Design the pivot pin for a gripper's finger joints. Datum is the middle of the joint. Two aluminium plates, each 2 mm thick and clamped on 22 mm sleeves by three M3 bolts, stand with their inner faces 11 mm either side of it. Their holes are reamed to 3.00 mm and chamfered 0.3 mm. Between them a post or link turns on the pin in two acetal bushes, 5.00 mm bore and 8 mm long each, through about 32 degrees every cycle.

The pin must not turn in the thin plates. The fitter fixes two pins in the first plate with a small press, pushes them through the joints, then puts the second plate on by hand. It must come off by hand too, and nothing may work its way out.

The worst load is 101 N across the middle. Expect dust, fruit juice and daily wiping, with no grease. Apart from the bolts' heads and nuts, the plates' outer faces should stay free of anything proud. Quantity: 3,000 a year.

A pin that stands still in 2 mm plates and carries a bush needs two diameters. The journal is 4.95 mm, which gives 0.05 mm of play in the bushes and 101 / (4.95 × 16) = 1.3 MPa on the acetal. It is 22 mm long, the full gap, so its shoulders shut the pin in between the plates.

One end is 3.02 mm and is pressed into the first plate up to the shoulder. The other is 2.98 mm, so the second plate goes on and off by hand. Both are 2 mm long and end flush, with 0.3 mm lead-ins.

The weakest place is the root of an end: 50 N at 1 mm on a 2.98 mm section is 19 MPa. A 0.2 mm root radius eases it and fits inside the plate's 0.3 mm chamfer.

Stainless 303 turns well and stands juice without grease. Each end is turned close to the collet, and the journal is then ground centreless for the bushes.

The part in build123d (millimetres):

```python
"""Carrier pin. The pressed end points to +z."""

from build123d import *

PIN_D = 3  # the reamed holes of the side plates
LEAD_IN = 0.3
PLATE_GAP = 22  # post or link and two bush flanges, with 0.4 of end play
EYE_BUSH_BORE = 5
JOURNAL_PLAY, JOURNAL_EDGE = 0.05, 0.2
END_PRESS, END_PLAY, END_ROOT_R = 0.02, 0.02, 0.2  # one end is pressed into the first plate up to its shoulder, the second plate slips on the other
JOURNAL_D = EYE_BUSH_BORE - JOURNAL_PLAY
PLATE_T = 2
CARRIER_W = PLATE_GAP + 2 * PLATE_T
STANDING = (Align.CENTER, Align.CENTER, Align.MIN)
HANGING = (Align.CENTER, Align.CENTER, Align.MAX)


def nearest(shapes, point):
    return shapes.sort_by_distance(point)[0]


def rims(part, diameter):
    """The round edges of that diameter."""
    return part.edges().filter_by(GeomType.CIRCLE).filter_by(lambda e: abs(2 * e.radius - diameter) < 1e-4)


def side_edges(part):
    """The edges of the lowest and the highest face."""
    levels = part.edges().group_by(Axis.Z)
    return levels[0] + levels[-1]


with BuildPart() as pin:
    Cylinder(JOURNAL_D / 2, PLATE_GAP)
    chamfer(rims(pin, JOURNAL_D), JOURNAL_EDGE)
    for diameter, align in ((PIN_D + END_PRESS, STANDING), (PIN_D - END_PLAY, HANGING)):
        Cylinder(diameter / 2, CARRIER_W / 2, align=align)
        fillet(nearest(rims(pin, diameter), (0, 0, 0)), END_ROOT_R)
    chamfer(side_edges(pin), LEAD_IN)

result = pin.part
```
